Our 11 kV doorway folds: a narrow leaf hangs on the right-hand post and carries a wide leaf on its free edge. This is the narrow one.

Datum: the middle of the hinge seam, the outer face, the sill. The next seam's middle is 380 mm to the left; both seams are 4 mm wide. The doorway is 2,100 mm high.

Three hinges sit on each edge, at heights 245, 1,350 and 1,850 mm. Each has an M8 stud 22 mm from its seam and 5 mm pegs 21 mm above and below it. The wide leaf is 790 mm across and weighs about 37 kg.

The frame's face is 31 mm in, with a 9 mm sponge gasket to be squeezed by a third. Inside, a 20 mm deep stiffener is welded upright at 190 mm, an angle behind the post hinges, a stay's track above the sill, and a sealing strip along the free edge.

The leaf opens 95 degrees. Outdoors, IP33. 300 a year.

This leaf is a door and also the post for another door. I make it as a pan of 2 mm DC01, laser-cut and folded on four sides, 376 x 2,094 mm. That gives the 4 mm seams and 3 mm of air at sill and lintel.

The edges are 25 mm deep. With the frame 31 mm in, those along the frame press the gasket from 9 to 6 mm, the third that is asked. The 20 mm stiffener disappears inside the pan, and the free edge's flange gives the sealing strip a face to be welded to.

Corners that are only folded miss IP33. The bend reliefs leave a 5 mm square hole in each, with 4.2 mm between flanges that end at the reliefs, and this leads past the gasket: a 2.5 mm wire gets in, and so does spray. So each flange runs on by 3 mm at both ends to meet its neighbour, and all four corners are welded shut, reliefs included, and ground flush.

Both long edges have the same hinge pattern: 9 mm holes for the studs and 5.3 mm holes for the pegs. The studs have 1 mm of play, so it is the pegs that set the hinges and keep the seams even.

The hanging loads are small. With the wide leaf in line, its 363 N pulls at the top post hinge with 363 x 775 / 1,605 = 175 N, and at the top hinge on the free edge with 89 N.

The part in CadQuery (millimetres):

```python
"""Narrow leaf right."""

import cadquery as cq


def grid(us, vs):
    return [(u, v) for u in us for v in vs]


CLEAR = {4: 4.5, 5: 5.5, 6: 6.6, 8: 9, 10: 11, 12: 13.5, 16: 17.5}
BOTH = (-1, 1)
DOOR_H = 2100
RIGHT_LEAF = 380
SKIN_T = 2
SKIN_R = 3
SEAM, SILL_GAP = 4, 3
LEAF_DEPTH = 25
HINGE_ZS = (245, 1350, 1850)
HINGE_STUD_U = 22
HINGE_PEG = 5
HINGE_PEG_Z = 21


def block(width, depth, height, radius):
    """A block standing on y = 0, with its four low edges rounded."""
    return (
        cq.Workplane("XY")
        .box(width, depth, height, centered=(True, False, True))
        .edges("<Y")
        .fillet(radius)
    )


def tray(width, height, depth, radius):
    """A sheet on y = 0 with four flanges folded toward +y. They meet at the corners, which are welded shut, reliefs included, and ground flush."""
    outside = block(width, depth, height, SKIN_T + radius)
    inside = block(width - 2 * SKIN_T, depth - SKIN_T, height - 2 * SKIN_T, radius)
    return outside.cut(inside.translate((0, SKIN_T, 0)))


def holes(diameter, places):
    return cq.Workplane("XZ").pushPoints(places).circle(diameter / 2).extrude(-SKIN_T)


hinge_xs = (-HINGE_STUD_U, HINGE_STUD_U - RIGHT_LEAF)
peg_zs = [z + s * HINGE_PEG_Z for z in HINGE_ZS for s in BOTH]

result = (
    tray(RIGHT_LEAF - SEAM, DOOR_H - 2 * SILL_GAP, LEAF_DEPTH, SKIN_R)
    .translate((-RIGHT_LEAF / 2, 0, DOOR_H / 2))
    .cut(holes(CLEAR[8], grid(hinge_xs, HINGE_ZS)))
    .cut(holes(HINGE_PEG + 0.3, grid(hinge_xs, peg_zs)))
)
```
